- Turns the steered drive unit of a pallet truck, and closes the oil-filled gear case beneath it.
- Datum: the steering axis and the part's flat underside.
- Above: a slewing ring's inner race, 160 mm bore, with six M10 threads on a 184 mm circle, the first at 30° from x.
- A traction motor's nose, 70 mm in diameter, comes down through the centre and must be held concentric.
- Below: the case lies flat against the part. It has 11 mm screw holes at (-50, ±45), (12, ±68) and (90, ±95), and 8 mm dowel holes at (52, ±88). Its oil chamber is open at the top: a 142 mm round about (85, 0), which runs into a 52 mm one about the steering axis.
- Two 18-tooth pinions, module 3, mesh with it at 190.5 mm centres; the driving one is 20 mm wide.
- Steering torque 200 N·m, 300 at peak, over ±90°.
- About 10 kN of wheel load passes up through it, with 1 kN·m of tilting moment from traction.
- 200 a year.

Making gear and lid one piece saves a joint in the stack and puts the teeth right at the slewing ring. The centres and the pinion ask for 109 teeth. At 300 N·m the tooth force is 300 / 0.1635 = 1.8 kN, and over 20 mm of width the root sees about 70 MPa. Plain C45 carries that without hardening.

The blank is a laser-cut ring. The 70 mm seat and both dowel holes are cut in one set-up, because together they place the gear case under the motor. The teeth are then hobbed about the same seat, so the gear runs true to the steering axis.

The screws to the slewing ring go in from below, where the case must lie flat. Their heads sink into 18 mm counterbores 11 mm deep, which leaves 9 mm of steel under each head. The case's six screws get M10 threads through the full 20 mm.

Two of the slewing ring's screws, at (80, ±46), sit over the oil chamber, and so does the 70 mm seat. The gear therefore goes on with anaerobic flange sealant on both faces and round the motor's nose, and all its screws get threadlocker. At (156, 0) less than 4 mm of face lies between the oil and the tooth gaps, so the sealant must not break off there.

CAD program (build123d, mm):

```python
"""Steering gear. Lid of the gear case and gear in one; its x points across the truck.

The lists of holes have x along the truck, and turn() brings them into the part's axes.
"""

import math
from build123d import *

SIDES = (-1, 1)
CLEAR = {3: 3.4, 4: 4.5, 5: 5.5, 6: 6.6, 8: 9, 10: 11, 12: 13.5, 16: 17.5}  # ISO 273
DOWEL_D = 8


def polar(circle, count, start=0, u=0, v=0):
    turns = [math.radians(start + k * 360 / count) for k in range(count)]
    return [(u + circle / 2 * math.cos(a), v + circle / 2 * math.sin(a)) for a in turns]


def about_v(half):
    return half + [(-p[0], *p[1:]) for p in reversed(half) if p[0]]


STEER_MODULE = 3
STEER_TEETH = 109
STEER_GEAR_W = 20
MOTOR_NOSE = 70
BACKLASH = 0.15
GEAR_DOWELS = [(-88, 52), (88, 52)]
SPUR_CASE_SCREWS = about_v([(45, -50), (68, 12), (95, 90)])
GEAR_SCREWS = polar(184, 6)


def circles(plane, spots, d):
    with BuildSketch(plane) as sketch:
        with Locations(*spots):
            Circle(d / 2)
    return sketch.sketch


def holes(plane, spots, d, depth):
    """Drills the part that is being built, from plane along its normal."""
    extrude(circles(plane, spots, d), amount=depth, mode=Mode.SUBTRACT)


def teeth(plane, module, count):
    """An involute gear's outline, 20 degrees, with a tooth on +x."""
    pitch = module * count / 2
    base, tip, root = pitch * math.cos(math.radians(20)), pitch + module, pitch - 1.25 * module
    involute = lambda r: math.sqrt(max(r * r / base**2 - 1, 0)) - math.acos(min(base / r, 1))
    half = lambda r: (math.pi * module / 2 - BACKLASH) / (2 * pitch) + involute(pitch) - involute(r)
    spot = lambda r, a: (r * math.cos(a), r * math.sin(a))
    radii = [max(base, root), (max(base, root) + tip) / 2, tip]
    with BuildSketch(plane) as gear:
        with BuildLine():
            edges = []
            for k in range(count):
                a, b = k * math.tau / count, (k + 1) * math.tau / count
                edges += [Edge.make_three_point_arc(*[spot(r, a + s * half(r)) for r in radii]) for s in SIDES]
                edges += [Edge.make_line(spot(root, a + s * half(root)), spot(base, a + s * half(base))) for s in SIDES if base > root]
                edges += [Edge.make_line(spot(tip, a - half(tip)), spot(tip, a + half(tip))), Edge.make_line(spot(root, a + half(root)), spot(root, b - half(root)))]
            add(edges)
        make_face()
    return gear.sketch


turn = lambda spots: [(v, -u) for u, v in spots]
with BuildPart() as gear:
    extrude(teeth(Plane.XY, STEER_MODULE, STEER_TEETH), amount=STEER_GEAR_W)
    holes(Plane.XY, [(0, 0)], MOTOR_NOSE, STEER_GEAR_W)
    holes(Plane.XY, turn(GEAR_DOWELS), DOWEL_D, STEER_GEAR_W)
    holes(Plane.XY, turn(SPUR_CASE_SCREWS), 10, STEER_GEAR_W)
    holes(Plane.XY, turn(GEAR_SCREWS), CLEAR[10], STEER_GEAR_W)
    holes(Plane.XY, turn(GEAR_SCREWS), 18, 11)

result = gear.part
```
